- Job: clamps the front of a controller's tray to a tool, and stays with the tray when undone.
- Datum: the tray's top face, heights upwards.
- Tool pad: top at -2.5, 10 thick, tapped M5 through. All the thread must end up inside it.
- Guide sleeve: top at 15, 12 outside, bore 9. The head seats on it.
- A web in the sleeve, underside at 9.5 with a 5.1 hole, stops a push-on retaining washer, 0.5 thick, made for M5 captive screws. The washer rides above the thread.
- A spring lifts the screw. Its tip must then clear the pad by 5.
- Room round the axis: a panel 14.5 behind, a lip 11.5 in front.
- Turned by fingers, or by screwdriver at up to 1.5 N m.
- 1,000 a year; dry, wiped with isopropanol.

At 1.5 N m an M5 thread pulls with 1.5 / (0.2 × 0.005) = 1,500 N. The neck must be thinner than the thread's root, about 4.02 mm, for the washer to ride on it, so it is 4 mm. Tension there is 119 MPa and twist at most another 119 MPa in shear, about 240 MPa combined. Annealed 304 yields near 205 MPa, so I use 17-4PH bar, bought already aged, and turn it.

The neck is 21.5 mm long and the thread 5 mm. With the head seated, the thread lies from 4 to 9 mm deep in the 10 mm pad. Lifted, with the washer against the web, the tip stands 6.5 mm above the pad.

The head is 14.3 mm across and 6.5 mm high, with 48 knurl grooves for the fingers. It leaves only 7.35 mm to the panel, which is tight, so a slot 1.5 mm wide and 2 mm deep takes a screwdriver.

CAD program (build123d, mm):

```python
"""Thumbscrew. z = 0 is the head's underside, 15 above the tray's top face when seated; the head is up."""

from build123d import *

HEAD_D, HEAD_H, CROWN_H, CROWN_D, SLOT_W, SLOT_DEPTH = 14.3, 6.5, 1, 8, 1.5, 2
KNURLS, KNURL_DEPTH = 48, 0.25
NECK_D = 4
NECK_L = 21.5
THREAD_D = 5
THREAD_L = 5
EDGE = 0.5
ON = (Align.CENTER, Align.CENTER, Align.MIN)
UNDER = (Align.CENTER, Align.CENTER, Align.MAX)

with BuildPart() as screw:
    Cylinder(HEAD_D / 2, HEAD_H - CROWN_H, align=ON)
    with Locations((0, 0, HEAD_H)):
        Cone(HEAD_D / 2, CROWN_D / 2, CROWN_H, align=UNDER)
        Box(2 * HEAD_D, SLOT_W, SLOT_DEPTH, align=UNDER, mode=Mode.SUBTRACT)
    with BuildSketch(), PolarLocations(HEAD_D / 2, KNURLS):
        RegularPolygon(KNURL_DEPTH, 4)
    extrude(amount=HEAD_H, mode=Mode.SUBTRACT)
    Cylinder(NECK_D / 2, NECK_L, align=UNDER)
    with Locations((0, 0, -NECK_L)):
        Cylinder(THREAD_D / 2, THREAD_L, align=UNDER)  # M5, into a pad on the tool's deck
    chamfer(screw.edges().sort_by(Axis.Z)[0], EDGE)

result = screw.part
```
